Front panel for the control base of a heated bench cabinet; 600 a year.

- Opening: 270 mm between two posts, 82 mm between the lower and upper bar.
- Posts and lower bar have a groove 9.5 mm wide behind a fin 10 mm high and 1.5 mm thick; the inner lip of the groove is 8 mm high. The upper bar is plain, with one M3 thread in its underside at mid-width, 13.5 mm from the frame's outer face.
- The panel is dropped in from above before the upper bar goes on.
- Carries a snap-in mains switch at the left (cut-out 22 x 19 mm, bezel 25 x 22) and a thermostat at the right (cut-out 71 x 29 mm, bezel 78 x 36).
- Pressed with about 5 N at the switch and 3 N at the keys.
- Electrics behind it need some air, but no finger may get in.
- Needs an earth connection for an M4 ring terminal.

A 1.5 mm sheet would rattle in a 9.5 mm groove. I fold both ends back by 9 mm, so they fill the posts' grooves and stiffen the panel against the push on the switch. The panel is 269 mm wide and 81.5 mm high, which leaves 0.5 mm at each side and below.

The top edge folds back 20 mm under the upper bar. This flange has a 4 mm hole for the M3 screw, and a second one 30 mm away for a clinched M4 earth stud. It is 250 mm long, so it passes between the posts' inner lips.

Aluminium 5052 folds at a 1.5 mm radius without cracking. It is laser cut and powder coated, so 600 a year need no tool. The stud is clinched in before coating. Its thread and the flange's underside round it and round the M3 hole are masked, so that the ring terminal and the M3 screw, which earths the upper bar, touch bare metal. The switch opening is centred 101 mm left of the middle and the thermostat's 76.5 mm right. Six slots of 35 x 3 mm under the thermostat let air in and keep fingers out.

CAD program (build123d, mm):

```python
"""Fascia, drawn as seen from behind: x runs to the user's left from mid-width, y up from the panel's lower edge, z inward from its outer face.

SWITCH_AT, CONTROL_AT and VENT_Z are taken from the front: x to the user's right, heights from the bench.
"""

from build123d import *

WIDTH = 310
FOOT_H, BASE_TOP = 6, 108
TUBE = 20
FIN = 10
GROOVE = 9.5
CLEAR_W = WIDTH - 2 * TUBE
BASE_H = BASE_TOP - FOOT_H - TUBE
SHEET, BEND_R, SEAM = 1.5, 1.5, 0.5
BEND = SHEET + BEND_R
PANEL_H = BASE_H - SEAM
PANEL_Z = BASE_TOP - PANEL_H
PANEL_FLANGE, PANEL_HOLES_IN, PANEL_STUD_X = 20, 12, 30
M3_LOOSE = 4
STUD_D = 4
SWITCH_AT = (-101, 70.5)
SWITCH_CUT = (22, 19)
CONTROL_AT = (76.5, 78)
CONTROL_CUT = (71, 29)
VENT, VENT_PITCH, VENT_Z = (35, 3), (38, 6.6), 46.5
Y = Vector(0, 1, 0)


def flange(out, width, height, leg=None):
    """A 90 degree fold whose outer face stands at x = out; the leg may be wider than the bend."""
    with BuildPart() as fold:
        with BuildSketch(Plane.XZ):
            with Locations((out - BEND, BEND)):
                Circle(BEND)
                Circle(BEND_R, mode=Mode.SUBTRACT)
                Rectangle(BEND, BEND, align=(Align.MIN, Align.MAX), mode=Mode.INTERSECT)
        extrude(amount=width / 2, both=True)
        with Locations((out, 0, BEND)):
            Box(SHEET, leg or width, height - BEND, align=(Align.MAX, Align.CENTER, Align.MIN))
    return fold.part


def panel_cuts(side, windows):
    """Windows and six vent slots of the front (side -1) or back (side 1) panel."""
    with BuildSketch() as cuts:
        for (x, z), size in windows:
            with Locations((side * x, z - PANEL_Z)):
                Rectangle(*size)
        with Locations((side * CONTROL_AT[0], VENT_Z - PANEL_Z)):
            with GridLocations(*VENT_PITCH, 2, 3):
                SlotOverall(*VENT)
    return cuts.sketch


clear = CLEAR_W
cuts = panel_cuts(-1, [(SWITCH_AT, SWITCH_CUT), (CONTROL_AT, CONTROL_CUT)])

width, face_h = clear - 2 * SEAM, PANEL_H - BEND
with BuildPart() as panel:
    with BuildSketch():
        Rectangle(width - 2 * BEND, face_h, align=(Align.CENTER, Align.MIN))
        if cuts:
            add(cuts, mode=Mode.SUBTRACT)
    extrude(amount=SHEET)
    with Locations([Location((0, face_h / 2, 0), turn) for turn in (0, 180)]):
        add(flange(width / 2, face_h, GROOVE - SEAM))
    add(flange(PANEL_H, clear - 2 * FIN, PANEL_FLANGE), rotation=(0, 0, 90))
    for x, d in ((0, M3_LOOSE), (PANEL_STUD_X, STUD_D)):
        with Locations(Plane((x, PANEL_H, PANEL_HOLES_IN), z_dir=Y)):
            Hole(d / 2, SHEET)

result = panel.part
```
